A rubbing face is needed between a servo's back and the fork that swings past it. Measured along the joint axis from the servo's middle, in mm:

- The servo has a round boss, 16 across, with its face at 18.3. From it a spigot 8.0 across rises to 20.3, where a bearing bush will stand.
- The fork's cheek, in glass-filled nylon, runs with its inner face at 20.6. It is slid on sideways, across this part.
- The part must stay in place by itself while that happens.
- With the forearm rolled over, the hand's weight of 1.7 N may rest on it. It runs dry.
- Yearly need: 2,000.

It has to fill the step without pinching the cheek, so it is exactly as thick as the spigot is high, 2.0 mm. That leaves the cheek about 0.3 mm of play.

The bore is 7.92 mm on an 8.0 mm spigot: a light press by hand that keeps the washer there while the fork goes on. A 0.3 mm chamfer at the bore starts it. The outside is 14 mm, within the 16 mm boss, and its upper rim is bevelled by 0.6 mm so that the cheek rides over it.

I mould it in acetal, which runs dry against the nylon cheek and gives enough to be pressed on without cracking.

The model, in CadQuery:

```python
"""Idler washer. Pressed on the servo's spigot, so that it stays there while the fork slides over its bevelled rim.
z = 0 lies on the boss's face, 18.3 from the servo's middle, and +Z points out toward the cheek."""

import cadquery as cq

BACK_FACE = 18.3
SPIGOT_FACE = 20.3
WASHER_D, WASHER_BORE, WASHER_T = 14, 7.92, SPIGOT_FACE - BACK_FACE

washer = (
    cq.Workplane("XY")
    .circle(WASHER_D / 2)
    .circle(WASHER_BORE / 2)
    .extrude(WASHER_T)
    .faces(">Z")
    .edges(cq.selectors.RadiusNthSelector(-1))
    .chamfer(0.6)
    .faces("<Z")
    .edges(cq.selectors.RadiusNthSelector(0))
    .chamfer(0.3)
)

result = washer
```
